Three of these gears share the load in the slowest stage of a planetary reducer, so 1,800 are needed a year.

- Each meshes with a 24-tooth sun and a 72-tooth ring, module 1.25, pressure angle 20°, on a centre distance of 30 mm. Play in each mesh: 0.05 mm, half of it from this gear.
- It turns on a needle cage 15 x 19 x 24, whose needles run directly in the gear.
- It sits in a carrier window 26.2 mm high. A washer, Ø23 and 0.91 mm thick, lies at each side and must stay centred by the gear.
- Peak force: 2.3 kN at each of the two meshes, reversing, so 4.6 kN on the needles.
- About 90 rpm on its pin, in grease.

The shop can't grind tooth flanks.

The centre distance and the sun fix 24 teeth. The bore is a needle race and the flanks reverse under 2.3 kN, so both need a hard surface. I choose 16MnCr5, hobbed from a turned blank and case-hardened. The bore is then ground and the flanks are honed, since they can't be ground. The teeth are thinned by 0.025 mm for the gear's share of the play.

A 25 mm face nearly fills the window. Each end has a recess Ø23.2 and 0.45 mm deep for its washer. With both washers in, the stack is 25 - 0.9 + 1.82 = 25.92 mm, which leaves 0.28 mm of play. That is less than the recess depth, so a washer can't slip out.

Between the recesses the bore is 24.1 mm long, just enough for the 24 mm cage. The rim under the tooth roots is 3.9 mm over the needles and 1.8 mm at the recesses.

CAD program (build123d, mm):

```python
"""Third planet."""

from collections import namedtuple
from math import acos, cos, degrees, pi, radians, sin, tan
from build123d import *

Ring = namedtuple("Ring", "bore d width")
Stage = namedtuple("Stage", "module sun planet face cage washer_d carrier_d plate length window_w window_r throat_d")
edge_break = 0.3
pressure_angle = 20
thinning = 0.025  # of each gear's teeth, so 0.05 backlash in each mesh: 7.6 arcmin at the output
stages = [Stage(1, 18, 27, 12, Ring(10, 14, 10), 20, 68, 6.5, 23.5, 35, 4.5, 30),
          Stage(1.25, 18, 27, 16, Ring(12, 16, 13), 24, 86, 7.5, 29.5, 43, 5, 34.4),
          Stage(1.25, 24, 24, 25, Ring(15, 19, 24), 23, 86, 8, 39.5, 40, 5, 34.4)]
first, second, third = stages
washer_sunk = 0.45  # into the planet: deeper than the play in the window, so the washers can't leave their recesses
washer_play = 0.2


def tip_d(module, teeth):
    return module * (teeth + 2)


def polar(r, angle):
    return r * cos(radians(angle)), r * sin(radians(angle))


def planet_outside(s):
    return [(tip_d(s.module, s.planet), 0, edge_break), (tip_d(s.module, s.planet), s.face, edge_break)]


def planet_inside(s):
    recess_d, rear = s.washer_d + washer_play, s.face - washer_sunk
    return [(recess_d, 0), (recess_d, washer_sunk), (s.cage.d, washer_sunk, edge_break), (s.cage.d, rear, edge_break), (recess_d, rear), (recess_d, s.face)]


def section(outside, inside=None):
    """Half the section of a turned piece."""
    inside = inside or [(0, outside[0][1]), (0, outside[-1][1])]
    if inside[0][0] == 0 and inside[0][1] > outside[0][1]:
        inside = [(0, outside[0][1])] + inside
    corners = outside + [p for p in inside[::-1] if p not in outside]
    with BuildSketch(Plane.XZ) as half:
        Polygon(*[(d / 2, z) for d, z, *_ in corners], align=None)
        for d, z, edge in (c for c in corners if len(c) == 3):
            corner = half.vertices().sort_by_distance((d / 2, z, 0))[0]
            chamfer(corner, edge) if edge > 0 else fillet(corner, -edge)
    return half.sketch


def involute(module, teeth, r, thinner):
    """Half the angle of a spur tooth at the radius r."""
    alpha = radians(pressure_angle)
    roll = acos(min(module * teeth / 2 * cos(alpha) / r, 1))
    return pi / 2 / teeth - thinner / module / teeth + tan(alpha) - alpha - tan(roll) + roll


def flank(module, teeth, r0, r1, thinner, count=5):
    radii = [r0 + (r1 - r0) * (k / (count - 1)) ** 1.5 for k in range(count)]
    return [(r, degrees(involute(module, teeth, r, thinner))) for r in radii]


def spur_teeth(module, teeth):
    """The outline of a hobbed gear with a tooth on +x; the tips stand past the blank."""
    pitch_r, step = module * teeth / 2, 360 / teeth
    side = flank(module, teeth, max(pitch_r * cos(radians(pressure_angle)), pitch_r - 0.85 * module), pitch_r + 1.1 * module, thinning)
    with BuildSketch() as outline:
        with BuildLine():
            for k in range(teeth):
                Spline(*[polar(r, k * step - a) for r, a in side])
                Line(polar(side[-1][0], k * step - side[-1][1]), polar(side[-1][0], k * step + side[-1][1]))
                Spline(*[polar(r, k * step + a) for r, a in side[::-1]])
                ThreePointArc(polar(side[0][0], k * step + side[0][1]), polar(pitch_r - 1.25 * module, (k + 0.5) * step), polar(side[0][0], (k + 1) * step - side[0][1]))
        make_face()
    return outline.sketch


outside = planet_outside(third)
inside = planet_inside(third)
module = third.module
teeth = third.planet

with BuildPart() as part:
    revolve(section(outside, inside), Axis.Z)
    extrude(Pos(Z=-1) * spur_teeth(module, teeth), outside[-1][1] + 2, dir=(0, 0, 1), mode=Mode.INTERSECT)

result = part.part
```
